The user sets a furnace's air inlet by pushing a small grip sideways along a slot in the door.
- Behind the door's front sheet slides a carrier with an M4 threaded sleeve, 8 mm deep, open to the front. Its front face is the datum.
- The front sheet's outer face lies 1.8 mm ahead of it. The slot there is 6 mm wide and 23.6 mm long, with round ends.
- The grip travels 18 mm, and the slot's ends must stop it.
- It is fitted last, from outside, and must not rub on the sheet.
- Side force 6 N, up to 11 N if the slide runs dry.
- It passes 60 °C and is used with a glove; no sharp edges.
- 1,000 a year.

The slot length less the travel gives the neck: 23.6 - 18 = 5.6 mm in diameter. It has 0.4 mm of play in the slot's width and meets the round ends as a stop.

The neck is 2.6 mm long, so the head's underside stays 0.8 mm clear of the door's face when the neck's shoulder is tight on the carrier. The head is a half ball, 12 mm across and 6 high, which a gloved finger can push from either side. Its one edge is the rim of the underside, 0.8 mm from the door, and that still has to be broken.

Behind the shoulder is an M4 shank, 7 mm long for the 8 mm sleeve, so it cannot bottom before the shoulder seats. A 1.5 mm relief next to the shoulder lets the thread run out. Thread lock holds it.

Everything is round about one axis, so it is turned from 12 mm bar in one chucking. Stainless 303 cuts cleanly and stands the heat, where a plastic knob might soften.

The model, in CadQuery:

```python
"""Knob."""

import math

import cadquery as cq

KNOB_D = 12
KNOB_H = 6
KNOB_NECK = 5.6
KNOB_GAP = 0.8
KNOB_THREAD = 7
SHUTTER_Y = 1.8

seat = SHUTTER_Y + KNOB_GAP
knob = (
    cq.Workplane("XZ")
    .polyline([
        (0, -KNOB_THREAD),
        (1.5, -KNOB_THREAD),
        (2, 0.5 - KNOB_THREAD),
        (2, -1.5),
        (1.5, -1.5),
        (1.5, 0),
        (KNOB_NECK / 2, 0),
        (KNOB_NECK / 2, seat),
        (KNOB_D / 2, seat),
    ])
    .threePointArc(
        (KNOB_D / 2 * math.sqrt(0.5), seat + KNOB_H * math.sqrt(0.5)),
        (0, seat + KNOB_H),
    )
    .close()
    .revolve(360, (0, 0, 0), (0, 1, 0))
)

result = knob
```
